This open tank holds the bath of a recirculating chiller: water, water-glycol or ethanol at -10 to 70 °C. Sizes in mm from the centre of its inner floor, with x right, y rearwards and z up.

- 3.5 l up to z 158, beside 0.3 l of coil and pump
- Cooling coil: 168 x 126 outside, corner radius 24
- The coil's two 8 mm legs leave rearwards at x -55 and -28, z 190, and must lift out with the coil
- Lid underside at z 196; 4.2 mm tapping screws at ±96/±75; foam gasket 203 x 161 outside with corner radius 36, 185 x 143 inside with corner radius 27, squeezed from 3 to 2
- Case floor at z -24.3; 4.8 mm tapping screws from below at ±50/±45
- Hoses facing front at z -11: 6 bore at x -80, 8 bore at x 80; the tank drains down to its floor through the latter
- Overflow hose, 9 bore, facing rear at x 47, z 170
- Room: x ±107, y -83 to 85 at the rim
- No pressure beyond the liquid's own
- 2,000 a year

Polypropylene withstands water, glycol and ethanol, and injection moulding brings hose spigots, legs and screw bosses in one shot. The grade must be an impact copolymer, which stays tough at -10 °C; a homopolymer turns brittle near 0 °C. A welded stainless tank would need seams and three welded spigots on each of 2,000 units.

The inside measures 176 x 134 mm at the floor, which leaves 4 mm around the coil. Walls are 3 mm thick with 1° of draft.

Two small wells go below the floor, so the drain empties the tank down to its floor and the level hose stays filled. Their spigots, and the overflow's, are smooth and 1.2 times the hose's bore. They need no barbs: with the tank filled to the overflow, the liquid stands about 180 mm above the lower two, which is 0.018 bar. Slides in the mould form them.

The rim has two troughs, 8.3 mm wide, in which the coil's legs lie level with its top. The gasket closes them, and the coil can still be lifted out. Pins 2 mm high around the lid screws stop the lid and so set the gasket's squeeze. Four legs hold the tank above the case floor.

The part in build123d (millimetres):

```python
"""Tank."""

from build123d import *

UP = (0, 0, 1)
FRONT = (0, -1, 0)
REAR = (0, 1, 0)
STANDING, HANGING = (Align.CENTER, Align.CENTER, Align.MIN), (Align.CENTER, Align.CENTER, Align.MAX)
CUT, SIDES = Mode.SUBTRACT, (-1, 1)
THICK = 1.52
THIN = 1.21
WIDTH = 220
DEPTH = 430
HEIGHT = 375
PANEL_Z = 29
BASE_Z = PANEL_Z + THIN
FLOOR_Z = BASE_Z + THICK
DRAIN_X = 80
DRAIN_Z = 45
TANK_Y, TANK_Z, TANK, TANK_R, TANK_H, WALL, DRAFT = -92, 56, (176, 134), 22, 194, 3, 1
RIM, RIM_R, RIM_SCREW, LEG, SUMP_Y, SPILL_X, SPILL_Z = (206, 164), 7, (96, 75), (50, 45), -125, 47, 226
GASKET_GAP = 2
SMALL_HOSE = 6
DRAIN_HOSE = 8
OVERFLOW_HOSE = 9
COIL_TUBE = (8, 0.9)
COIL_X = (-55, -28)
COIL_TOP = TANK_Z + TANK_H - COIL_TUBE[0] / 2


def at(x, y, z, way=UP):
    """A place on a face, with z pointing along way."""
    return Plane((x, y, z), z_dir=way).location


def holes(places, d, reach=4):
    """Holes through the sheet of the piece that is being built."""
    with Locations(*places):
        Cylinder(d / 2, 2 * reach, mode=CUT)


def block(x, y, z, mode=Mode.ADD):
    """A box between two values on each axis."""
    with Locations((min(x), min(y), min(z))):
        Box(*(abs(b - a) for a, b in (x, y, z)), align=Align.MIN, mode=mode)


def tub(wall, top):
    """The tank's room, grown by wall, up to the height top above its floor."""
    with BuildPart() as body:
        with BuildSketch(Plane.XY.offset(-wall)):
            RectangleRounded(TANK[0] + 2 * wall, TANK[1] + 2 * wall, TANK_R + wall)
        extrude(amount=top + wall, taper=-DRAFT)
        fillet(body.edges().group_by(Axis.Z)[0], 3 + wall)
    return body.part


SUMPS = [(s * DRAIN_X, SUMP_Y - TANK_Y, DRAIN_Z - TANK_Z) for s in SIDES]  # level, drain
SPILL = at(SPILL_X, TANK[1] / 2 + 4, SPILL_Z - TANK_Z, REAR)
SPIGOTS = [(at(*SUMPS[0], FRONT), SMALL_HOSE, 24), (at(*SUMPS[1], FRONT), DRAIN_HOSE, 24), (SPILL, OVERFLOW_HOSE, 28)]  # place, hose, length
TROUGH_R = COIL_TUBE[0] / 2 + 0.15


def troughs(grow, end):
    """Two channels in the rear rim, in which the evaporator's legs lie; the gasket closes them."""
    r = TROUGH_R + grow
    with BuildPart() as channels:
        with BuildSketch(Plane.XZ.offset(-TANK[1] / 2)):
            with Locations(*[(x, COIL_TOP - TANK_Z) for x in COIL_X]):
                Circle(r)
                Trapezoid(2 * r, 2 * TROUGH_R, 90 + DRAFT, align=(Align.CENTER, Align.MIN))
        extrude(amount=TANK[1] / 2 - end)
        block((-WIDTH, WIDTH), (0, DEPTH), (TANK_H, HEIGHT), CUT)
    return channels.part


def tank_room():
    """What the liquid fills: the tub and its two sumps."""
    with BuildPart() as room:
        add(tub(0, TANK_H))
        with Locations(*[(x, y, z - 3.5) for x, y, z in SUMPS]):
            Cone(3.3, 3.7, 24, align=STANDING)
    return room.part


leg = TANK_Z - FLOOR_Z
with BuildPart() as tank:
    add(tub(WALL, TANK_H))
    with BuildSketch(Plane.XY.offset(TANK_H - WALL)):
        RectangleRounded(*RIM, RIM_R)
    extrude(amount=WALL)
    add(troughs(WALL, RIM[1] / 2))
    add(troughs(0, RIM[1] / 2), mode=CUT)
    with Locations((0, 0, TANK_H)), GridLocations(2 * RIM_SCREW[0], 2 * RIM_SCREW[1], 2, 2):
        Cone(4.05, 4.25, 10, align=HANGING)
        Cylinder(4, GASKET_GAP, align=STANDING)  # sets the gasket's squeeze
        Hole(1.7, 12)
    with Locations((0, 0, -leg)), GridLocations(2 * LEG[0], 2 * LEG[1], 2, 2):
        Cone(4.8, 5.2, leg - 1, align=STANDING)
        Cone(1.95, 1.7, leg - WALL, align=STANDING, mode=CUT)
    with Locations(*[(x, y, z - 6.5) for x, y, z in SUMPS]):
        Cone(6, 6.4, 23, align=STANDING)
    for place, hose, length in SPIGOTS:
        with Locations(place):
            Cone(0.6 * hose, 0.6 * hose - 0.25, length, align=STANDING)  # 1.2 times the hose's bore; these three bear no pressure
            Cone(0.6 * hose - 2.1, 0.6 * hose - 1.8, length, align=STANDING, mode=CUT)
    holes([SPILL], 1.2 * OVERFLOW_HOSE - 4.2)
    add(tank_room(), mode=CUT)

result = tank.part
```
